This fixed axle carries a drive shaft inside it, while a track unit rocks ±10° on its outside.

Distances run outward from the hull's outer face.

- Hull: opening 120 across in a 3 mm sheet, sealed by an O-ring 110 x 3.55; behind the sheet, from -3 to -11, a pad with a 110.4 bore; eight M12 bolts on a 160 circle. Inside, from -11 inward, a gearbox adapter with a 110 bore needs centring.
- Two taper roller bearings, 80 outside; their outer rings' backs rest at 4 and 88, rings facing away from each other. Shaft seal 50 x 80 x 8 from 111 to 119.
- A stop arm with a 126 bore lies from 12 to 24, under the same bolts.
- The rocking unit has greased plastic liners, bore 100.4, from 21 to 107.5. A 3.5 mm thrust ring and a DIN 471 100 x 3 circlip retain it.
- Worst load: 5.4 kN upward at 175.
- Mud and grit; 80 a year.

Everything here is round and on one axis, so I turn it from thick tube. The neighbours set most diameters: 80 for the bearing rings, 100 for the journal. That leaves a 10 mm wall over the outer ring. Between the bearings the bore drops to 72, and its two shoulders seat the rings.

The load hardly strains it. At the journal's root, 5.4 kN x 154 mm = 830 N m on a 100/72 section gives 12 MPa. Wear decides the material: grit will get into the grease. I hard-anodise the journal, and 7075-T6 is hard enough to back up that thin coat when a grain presses on it.

A 12 mm flange, 190 across, spreads the bolts' load. The spigot reaches 20 mm inward, so its last 9 mm centre the gearbox adapter, and the O-ring sits round it in the hull's opening, squeezed to 3 mm between the flange and the pad. Outside the flange a 124 neck passes into the stop arm's bore with 1 mm to spare all round, so the bolts locate the arm; the neck ends at 21 as the liners' shoulder. The unit keeps 0.3 mm of end play.

The part in FreeCAD (millimetres):

```python
"""Axle tube."""

import math
import FreeCAD as App
import Part
from FreeCAD import Vector

SPIGOT_D, FLANGE_D, FLANGE_T, FLANGE_PCD = 110, 190, 12, 160
TUBE_ENDS, JOURNAL_D, JOURNAL_START, CLIP_Z = (-20, 120), 100, 21, 111.3
CUP_Z = (4, 88)
SLEEVE_D = 124
CUP_SEAT = 79.97


def polar(r, degrees):
    return r * math.cos(math.radians(degrees)), r * math.sin(math.radians(degrees))


def ring(pcd, count, start=0):
    return [polar(pcd / 2, start + 360 * k / count) for k in range(count)]


def half_section(*points):
    """The section of a round piece about z, from (diameter, z)."""
    spots = [Vector(d / 2, 0, z) for d, z in points]
    return Part.Face(Part.makePolygon(spots + spots[:1]))


def rims(part, *circles):
    """The round edges of a piece about z, by (diameter, z)."""
    return [e for e in part.Edges if isinstance(e.Curve, Part.Circle)
            and any(abs(2 * e.Curve.Radius - d) < 0.005 and (e.Curve.Center - Vector(0, 0, z)).Length < 0.005 for d, z in circles)]


def make_axle_tube():
    """Carries the drive shaft inside and the rocking track unit outside."""
    (low, high), spigot, cup = TUBE_ENDS, SPIGOT_D - 0.08, CUP_SEAT
    section = half_section((cup, low), (spigot, low), (spigot, 0), (FLANGE_D, 0), (FLANGE_D, FLANGE_T), (SLEEVE_D, FLANGE_T), (SLEEVE_D, JOURNAL_START), (JOURNAL_D, JOURNAL_START),
                           (JOURNAL_D, CLIP_Z), (96.5, CLIP_Z), (96.5, CLIP_Z + 3.15), (JOURNAL_D, CLIP_Z + 3.15), (JOURNAL_D, high),  # groove to DIN 471
                           (cup, high), (cup, CUP_Z[1]), (72, CUP_Z[1]), (72, CUP_Z[0]), (cup, CUP_Z[0]))
    tube = section.revolve(Vector(0, 0, 0), Vector(0, 0, 1), 360)
    tube = tube.makeChamfer(1, rims(tube, (cup, low), (cup, high), (spigot, low), (JOURNAL_D, high), (FLANGE_D, 0), (FLANGE_D, FLANGE_T)))
    holes = [Part.makeCylinder(13.5 / 2, FLANGE_T + 2, Vector(x, y, -1)) for x, y in ring(FLANGE_PCD, 8, 22.5)]
    return tube.cut(holes)


result = make_axle_tube()
Part.show(result)
```
